While a winding form stands open, a rubber pad 8 mm across and 5 mm thick must press on its back plate so that it cannot turn; before winding starts the pad must lift 2 mm clear. Measured back from the plate along the pad's axis, a fixed lug with an 8 mm bore lies at 18 to 30 mm, and a sliding tube with an 8 mm bore begins at 82, with a 2 mm pin across it at 85 and a spring inside that starts at 92 and pushes forward with 10 N. To release, the tube draws back 4 mm. Pad, lug and tube circle with the flyer at 2500 rpm, 39 mm off its axis, and 80 parts are needed a year.

The rod carries the spring's push to the pad, and the tube's pin has to pull it back. The tube moves 4 mm but the pad should lift only 2, so the pin works in a slot 6 mm long. It is free by 2 mm each way while the spring presses, then it takes the rod along for the other 2.

- Stem: 7.95 mm across, it slides in both 8 mm bores and ends at 92 mm, where its flat face meets the spring.
- Head: 12 mm across and 8 mm long, since the stem is too thin to hold the pad. A recess 3 mm deep surrounds the rubber and lets 2 mm stand out. With the pad lifted, 6 mm remain to the lug.
- Spinning: the rod weighs about 37 g, so it pulls sideways with 0.037 × 0.039 × 262² = 99 N. Lug and tube share this near its two ends.

It is turned from C45, slotted on the mill and blackened.

The part in OpenSCAD (millimetres):

```openscad
// Brake rod. z = 0 is the head's front face, 2 mm behind the plate while the pad presses; z runs back.
// BRAKE_ROD_AT, BRAKE_SPRING and BRAKE_PIN_AT count from a point 58 mm in front of the plate's back, where the rotor's axis lies once the form is closed.

$fn = 96;

BRAKE_ROD_AT = 60;
BRAKE_SPRING = [150, 184];
BRAKE_PIN = [2, 14];
BRAKE_PIN_AT = 143;
BRAKE_PLAY = 2;  // the tube's float takes up the pin's play, then lifts the pad off

head_d = 12;
head_end = 8;
rod_d = 7.95;
rod_end = BRAKE_SPRING[0] - BRAKE_ROD_AT;
edge = 0.5;
bore_d = 8;
bore_depth = 3;
eps = 0.01;

// A slot centred on the origin, its length along y.
module slot(length, width) {
    hull()
        for (side = [-1, 1])
            translate([0, side * (length - width) / 2])
                circle(d = width);
}

// Head and rod, chamfered at both ends.
module shaft() {
    rotate_extrude()
        polygon([
            [0, 0],
            [head_d / 2 - edge, 0],
            [head_d / 2, edge],
            [head_d / 2, head_end],
            [rod_d / 2, head_end],
            [rod_d / 2, rod_end - edge],
            [rod_d / 2 - edge, rod_end],
            [0, rod_end]
        ]);
}

difference() {
    shaft();

    translate([0, 0, -eps])
        cylinder(d = bore_d, h = bore_depth + eps);

    translate([0, 0, BRAKE_PIN_AT - BRAKE_ROD_AT])
        rotate([90, 0, 0])
            linear_extrude(height = head_d, center = true)
                slot(BRAKE_PIN[0] + 2 * BRAKE_PLAY, BRAKE_PIN[0] + 0.2);
}
```
